- Floor of a shallow, three-walled tray that catches rejected solar cells, 156 mm square; 300 a year.
- Datum: centre of the floor's upper face, x towards the rear.
- Three walls of rigid PVC foam board stand on it. Back wall foot: x 85 to 95, y -95 to 95. Side wall feet: x -95 to 85, y 85 to 95 and -95 to -85. The outer faces should end flush.
- Cells lie centred on x = -5, y = 0 and are slid out over the front edge, x = -95.
- Underneath is a flat, level shelf. Up to 10 mm of height is free between shelf and walls.
- Carries 10 N of cells. Lifted by the edges at y = ±95, it may sag 2 mm.
- A 20 N push outward on a wall acts 15 mm above the upper face.
- Mass: 150 g at most.
- Splinters are wiped off with water or isopropanol, at 15 to 40 °C.

The wall feet reach 95 mm from the centre on every side, so flush faces call for a 190 mm square. I use the walls' own polymer, rigid PVC foam board, so that solvent cement can join them.

Thickness follows from lifting. With a modulus of 800 MPa, 11 N on a 190 mm span and only the 156 mm under the cells counted, 5 mm board sags about 0.9 mm; 3 mm board would sag more than 3 mm. At 0.55 g/cm³ the piece weighs 99 g. A wall push of 20 N puts 300 N mm into it; over 30 mm of width that is 2.4 MPa, against about 17 MPa at yield.

It is routed to outline on a vacuum table. I cut nothing into either face: the skin stays whole, which gives cells a smooth floor to slide on and leaves no pocket for splinters. The front edge has no lip, so the stack passes straight out.

CAD program (CadQuery, mm):

```python
"""Base. The origin is the centre of the underside; the brief's datum, on the upper face, lies at z = BASE_T."""

import cadquery as cq

CELL = 156  # square solar cell, trade size
CELL_ROOM = 7  # beside the cell
WALL_T = 10
BASE_T = 5  # stock board, plain underneath, with the walls standing on it
POCKET_W = CELL + 2 * CELL_ROOM
SIZE = POCKET_W + 2 * WALL_T  # square outline

result = cq.Workplane("XY").rect(SIZE, SIZE).extrude(BASE_T)
```
